- Four of these hold the swivel castors under a 72 kg robot; 600 are needed a year.
- Upper neighbour: a 4.76 mm steel base plate, underside 126 mm above the floor, with two countersunk 6.6 mm holes 8 mm fore and aft of the castor's swivel axis.
- Lower neighbour: a castor whose mounting face is 70 mm above the floor. Its M10 stem stands 15 mm above that face, on the swivel axis.
- Load, when two castors carry the robot and meet a sill: 353 N upward, 15 mm off the axis, and 100 N level at the castor's axle, 25 mm above the floor.
- Wet floors and cleaning agents.

The distance between plate and castor fixes the length: 126 − 70 = 56 mm. What remains open is the section. At the plate the load makes 100 N × 101 mm + 353 N × 15 mm = 15.4 N m.

I use 31.75 mm round bar. It leaves 4.9 mm of wall outside the two M6 threads and gives the joint a broad foot. Tipping about the rim, the far screw is 23.9 mm away and sees under 650 N even if it works alone. Bending in the full bar is only 5 MPa, so aluminium is ample.

The lower M10 thread is 19 mm deep for the 15 mm stem. The upper threads are 14 mm deep. With their tap drills, 15.5 mm of solid bar remains between them.

Sawing and tapping in a jig is all it needs. A plain round bar has no flats to line up, and tumbling clears the edges.

The part in FreeCAD (millimetres):

```python
"""Castor post. z = 0 is its lower end, on the castor's mounting face 70 mm above the floor; z points up, x fore and aft."""

import FreeCAD as App
import Part
from FreeCAD import Vector

CHASSIS_Z = 126
CASTOR_H = 70
CASTOR_POST_D = 31.75
CASTOR_SCREW = 8
PITCH = {3: 0.5, 4: 0.7, 5: 0.8, 6: 1, 10: 1.5}
UP, DOWN = Vector(0, 0, 1), Vector(0, 0, -1)


def bore(shape, point, way, d, depth):
    """A plain hole, the given way from the point."""
    return shape.cut(Part.makeCylinder(d / 2, depth, point, way))


def tapped(shape, point, way, size, depth):
    """A blind thread over its tap drill."""
    shape = bore(shape, point, way, size, depth)
    return bore(shape, point, way, size - PITCH[size], depth + 3 * PITCH[size])


CASTOR_POST_L = CHASSIS_Z - CASTOR_H
CASTOR_POST_HOLES = [([Vector(0, 0, 0)], UP, 10, 19), ([Vector(side * CASTOR_SCREW, 0, CASTOR_POST_L) for side in (-1, 1)], DOWN, 6, 14)]  # thread, depth


def make_castor_post():
    post = Part.makeCylinder(CASTOR_POST_D / 2, CASTOR_POST_L)
    for places, way, size, depth in CASTOR_POST_HOLES:
        for point in places:
            post = tapped(post, point, way, size, depth)
    return post


result = make_castor_post()
Part.show(result)
```
